- Joins the neutral feeder lug of a panel to three neutral bars. 225 A; 3,000 a year.
- Datum: the lug's M8 bolt on the front face of an insulating base; X right, Y up, Z forward, in mm.
- The lug's tang reaches Y −12. Its toe hooks 3 deep over the riser's upper end, with its face at Y 27.5.
- Two 4.2 mm screws with 8 mm heads enter the base at X ±12, Y −16.5.
- The base has two 10 mm recesses, 2.5 deep, at X ±10, Y −28, for threaded collars and the ends of their screws.
- Neutral bars: aluminium, 142 × 10 × 15 high, lying across. Each is held by two M5 screws 20 apart. Its wire holes are 6.8 wide and start 2.1 above its seat; their screws stand 2 out of its top.
- Wires come from above, and must reach each bar over the one before it.
- Phase bars end at Y −86, between Z 0 and 6. Keep 12.7 from them.
- The phase bars' insulating base lies behind the riser from Y −38 down, with its face at Z 0. Two of its ribs, up to Z 8, leave 39.5 between them for the riser.
- Other parts begin at Y −103.

A flat plate would put the three bars in each other's way, so the riser climbs in steps of 13 mm. The wire holes of one bar then start 13 + 2.1 = 15.1 mm above the seat of the bar before, just over its 15 mm top. The wire screws there stand 2 mm higher and hide the lowest 1.9 mm of the 6.8 mm holes, so a wire takes a slight bend over them, in the 22 mm between the bars.

The seats lie at Y −28, −60 and −92. The first bar's edge is at −23, which clears the heads of the base screws by 2.5 mm. The last step passes in front of the phase bars with its underside at Z 26, and the step before it stays about 15 mm from their ends.

The strip is 38 × 4 mm. The full current passes the two base screws, where (38 − 9) × 4 = 116 mm² remains: 1.9 A/mm².

Each seat has two M5 threads in collars drawn 1 mm out of the back, which gives 5 mm of thread in a 4 mm sheet. The upper end stops at Y 27, close to the lug's toe.

Small press tools pierce the copper, draw its collars and bend it. Tin suits it to the aluminium parts.

CAD program (OpenSCAD, mm):

```openscad
// Neutral riser. 152 mm2 of copper in three steps, so that wires reach each neutral bar over the one before.

$fn = 96;
eps = 0.01;

SIDES = [-1, 1];
M5 = 5;
M8_HOLE = 8.4;
COLLAR_THREAD_L = 5;
CLEAR_D = 4.5;
BAR_DOWN = 262;
OFFSET_SLOPE = 60;
BASE_Z = 235;
RISER_W = 38;
RISER_T = 4;
RISER_FIRST = -28;
RISER_RISE = 13;
RISER_TREAD = 32;
RISER_TOP = BAR_DOWN - BASE_Z;
RISER_BOTTOM = -100;
RISER_SCREWS = [for (side = SIDES) [side * 12, -16.5]];
NEUTRAL_STEPS = [for (k = [0:2]) [RISER_FIRST - RISER_TREAD * k, RISER_RISE * k]];
STRIP_FIXING = 10;

function arc(centre, r, start, end, n = ceil($fn / 6)) =
    [for (k = [0:n]) let (a = start + (end - start) * k / n) centre + r * [cos(a), sin(a)]];

function reversed(points) = [for (k = [len(points) - 1:-1:0]) points[k]];

// One face of the bent sheet in (y, z): side 1 is the front face, -1 the back.
function riser_edge(side) =
    let (
        t = RISER_T,
        r = RISER_T + t / 2,  // bend radius of the middle line
        run = RISER_RISE / tan(OFFSET_SLOPE),
        setback = r * tan(OFFSET_SLOPE / 2),
        face = t / 2 + side * t / 2
    )
    [
        [RISER_TOP, face],
        for (k = [0:len(NEUTRAL_STEPS) - 2])
            let (
                y = NEUTRAL_STEPS[k][0],
                z = NEUTRAL_STEPS[k][1],
                foot = [y - (RISER_TREAD - run) / 2 + setback, z + t / 2 + r],
                head = [y - (RISER_TREAD + run) / 2 - setback, z + RISER_RISE + t / 2 - r]
            )
            each concat(
                arc(foot, r - side * t / 2, 270, 270 - OFFSET_SLOPE),
                arc(head, r + side * t / 2, 90 - OFFSET_SLOPE, 90)
            ),
        [RISER_BOTTOM, NEUTRAL_STEPS[len(NEUTRAL_STEPS) - 1][1] + face]
    ];

module strip() {
    rotate([90, 0, 90])
        linear_extrude(RISER_W, center = true)
            polygon(concat(riser_edge(1), reversed(riser_edge(-1))));
}

// A rim that is drawn out of the back of sheet t thick, to lengthen the thread.
module collar(t, d) {
    translate([0, 0, -COLLAR_THREAD_L])
        cylinder(d = d + t, h = COLLAR_THREAD_L - t / 2);
}

module hole(d, depth) {
    translate([0, 0, -depth - eps])
        cylinder(d = d, h = depth + 2 * eps);
}

module at_fixings() {
    for (step = NEUTRAL_STEPS, side = SIDES)
        translate([side * STRIP_FIXING, step[0], step[1] + RISER_T])
            children();
}

module riser() {
    difference() {
        union() {
            strip();
            at_fixings() collar(RISER_T, M5);
        }
        at_fixings() hole(M5, COLLAR_THREAD_L);
        for (p = RISER_SCREWS)
            translate([p[0], p[1], RISER_T]) hole(CLEAR_D, RISER_T);
        translate([0, 0, RISER_T]) hole(M8_HOLE, RISER_T);
    }
}

riser();
```
